- Carries the kneading shaft's bearing and seal in the floor of a bread maker pan, and leaves no trench where dough could lodge.
- Datum: the pan's inner floor, z upward into the food.
- Pan: round well, 79.4 mm inside, corner radius 3.7 mm; floor 1.8 mm thick with a 39 mm central hole and three 8.5 mm holes at radius 26 mm.
- Rubber gasket under the rim and round it: 2 mm thick, to be squeezed to 1.6 mm.
- Base: flat bosses at z = −1.8 mm under the three holes, for M4 × 10 screws that enter 6 mm; a 34.6 mm centring bore from z = −3.8 to −8.8 mm.
- Bearing bush: 20 mm outside, 16 mm long, with a 24 × 1.5 mm flange whose top is at z = 1.8 mm.
- Lip seal: 30 mm outside, 5 mm high, above the bush.
- Vanes sweep at z = 10.2 mm.
- Load: 66 N sideways, 47 mm above the floor; 180 °C; food contact.
- 50,000 a year.

I make the housing itself the floor of the well: a flat cap 76.2 mm across, which leaves 1.6 mm for the gasket, and 8.5 mm high, which stays 1.7 mm below the vanes.

It is an A380 die casting, cored from the dry side to a 2.5 mm top. Bush and seal seats are bored in one chucking, so that they share an axis. A non-stick coat covers the food side; the fits are masked.

- **Posts:** three, 8 mm at the tip, pass through the pan and stop on the base at z = −1.8 mm. They fix the gasket's squeeze at 20% however hard the screws are tightened.
- **Threads:** blind, 7.2 mm deep, with 1 mm of metal left above the drill point, so no screw opens a leak.
- **Spigot:** 34.4 mm, centres in the base with 0.2 mm of play.
- **Bush boss:** 2.3 mm of wall along nearly the whole bush, because the side load tilts the shaft.

The model, in CadQuery:

```python
"""Bearing housing, drawn upside down: z = 0 on the pan's inner floor, as in the brief, but z rises out of the pan toward the base, and the food side is at -z."""

from math import hypot, radians, tan
import cadquery as cq

PAN_T = 1.8
WELL_H = 140.5
WELL_EDGE_R = 5.5
COLLAR_BORE = 34.6
SCREW_AT = 26
SCREW_ANGLE = 30
SCREW_D = 4
BOSS_D, CAST_R = 8.5, 0.8
CAP_D, CAP_H, CAP_WALL, CAP_CORED_D, CAP_DRAFT = 76.2, 8.5, 2.5, 65, 1.5
SPIGOT_D, SPIGOT_H, SPIGOT_WALL, BOSS_WALL, GROOVE_Z, FLANGE_ROOM_D = COLLAR_BORE - 0.2, 8, 1.8, 2.3, 2, 27
POST_D, TAP_DEPTH, TAP_DRILL, DRILL_DEPTH = 8, 7.2, 3.3, 8.3  # M4; the posts reach through the pan and bear on the base
GASKET_ROOM = 1.6
CAP_CORNER_R = WELL_EDGE_R - PAN_T - GASKET_ROOM
OUTER_BUSH = (14, 20, 16)
BUSH_FLANGE_T = 1.5
LARGE_SEAL = (20, 30, 5)
BUSH_DROP = 1.8
EAR_H = 9.5
FLOOR_Z = EAR_H + WELL_H - PAN_T
BUSH_Z = FLOOR_Z - BUSH_DROP
SEAL_FLOOR = LARGE_SEAL[2] - CAP_H
BUSH_SEAT = BUSH_Z - FLOOR_Z + BUSH_FLANGE_T
HOUSING_END = BUSH_Z - FLOOR_Z + OUTER_BUSH[2] - 0.3
HOUSING_BORE = [(LARGE_SEAL[1] / 2 + 0.4, -CAP_H), (LARGE_SEAL[1] / 2, 0.8 - CAP_H), (LARGE_SEAL[1] / 2, SEAL_FLOOR), (FLANGE_ROOM_D / 2, SEAL_FLOOR),
                (FLANGE_ROOM_D / 2, BUSH_SEAT), (OUTER_BUSH[1] / 2 + 0.4, BUSH_SEAT), (OUTER_BUSH[1] / 2, BUSH_SEAT + 0.8), (OUTER_BUSH[1] / 2, HOUSING_END)]


def slope(angle):
    return tan(radians(angle))


def turned(points):
    """A solid of revolution about Z through points (radius, height)."""
    return cq.Workplane("XZ").polyline(points).close().revolve(360, (0, 0, 0), (0, 1, 0))


def at_screws(solid):
    """The solid at each screw, its origin on the posts' top."""
    return (
        cq.Workplane("XY", origin=(0, 0, PAN_T))
        .polarArray(SCREW_AT, SCREW_ANGLE, 360, 3)
        .eachpoint(lambda loc: solid.moved(loc), True)
    )


def tapped(d, depth, drill, drilled):
    """A blind tapped hole from z = 0 downward, with its drill's point."""
    return turned([(0, 0), (d / 2, 0), (d / 2, -depth), (drill / 2, -depth), (drill / 2, -drilled), (0, -drilled - drill / 2 * slope(31))]).val()


def cored_plan(inset):
    """The cored room's outline round the screw posts, the first post on +x."""
    cored = CAP_CORED_D / 2 - inset
    posts = [
        cq.Location(cq.Vector(0, 0, 0), cq.Vector(0, 0, 1), angle) * cq.Location(cq.Vector(SCREW_AT + BOSS_D / 2, 0, 0))
        for angle in (0, 120, 240)
    ]
    return (
        cq.Sketch()
        .circle(cored)
        .push(posts)
        .slot(BOSS_D, BOSS_D + 2 * inset, mode="s")
        .reset()
        .vertices()
        .filter(lambda v: hypot(v.X, v.Y) > cored - 0.01)
        .fillet(2 - inset)
        .reset()
    )


def housing_body():
    """The housing before it is bored and tapped."""
    boss, spigot, cap = OUTER_BUSH[1] / 2 + BOSS_WALL, SPIGOT_D / 2, CAP_D / 2

    # cored from the dry side, round three screw posts
    depth = CAP_H - CAP_WALL - GASKET_ROOM
    inset = depth * slope(3)
    core = cq.Solid.makeCone(spigot + 0.5, spigot + 0.5 + inset, depth, cq.Vector(0, 0, -GASKET_ROOM), cq.Vector(0, 0, -1))
    hollow = (
        cq.Workplane("XY", origin=(0, 0, -GASKET_ROOM))
        .transformed(rotate=(0, 0, SCREW_ANGLE))
        .placeSketch(cored_plan(0), cored_plan(inset).moved(cq.Location(cq.Vector(0, 0, -depth))))
        .loft(ruled=True)
        .cut(cq.Workplane(obj=core))
        .faces("<Z")
        .edges()
        .fillet(CAST_R)
    )

    wall = (
        cq.Sketch()
        .polygon([(0, -CAP_H), (0, HOUSING_END), (boss, HOUSING_END), (boss + 0.6, GROOVE_Z), (spigot - SPIGOT_WALL - 0.4, GROOVE_Z), (spigot - SPIGOT_WALL, SPIGOT_H), (spigot, SPIGOT_H),
                  (spigot, PAN_T), (spigot + 0.4, PAN_T), (spigot + 0.5, -GASKET_ROOM), (cap, -GASKET_ROOM), (cap + (CAP_H - GASKET_ROOM) * slope(CAP_DRAFT), -CAP_H), (0, -CAP_H)])
        .vertices()
        .filter(lambda v: abs(v.Y - GROOVE_Z) < 1e-4)
        .fillet(0.7)
        .reset()
        .vertices()
        .filter(lambda v: abs(v.X - cap) < 1e-4)
        .fillet(CAP_CORNER_R)
        .reset()
    )
    post_h = PAN_T + GASKET_ROOM
    post = cq.Solid.makeCone(BOSS_D / 2 - 0.05, POST_D / 2, post_h, cq.Vector(0, 0, -post_h))
    return (
        cq.Workplane("XZ")
        .placeSketch(wall)
        .revolve(360, (0, 0, 0), (0, 1, 0))
        .cut(hollow)
        .union(at_screws(post))
    )


result = (
    housing_body()
    .cut(turned([(0, -CAP_H), *HOUSING_BORE, (0, HOUSING_END)]))
    .cut(at_screws(tapped(SCREW_D, TAP_DEPTH, TAP_DRILL, DRILL_DEPTH)))
)
```
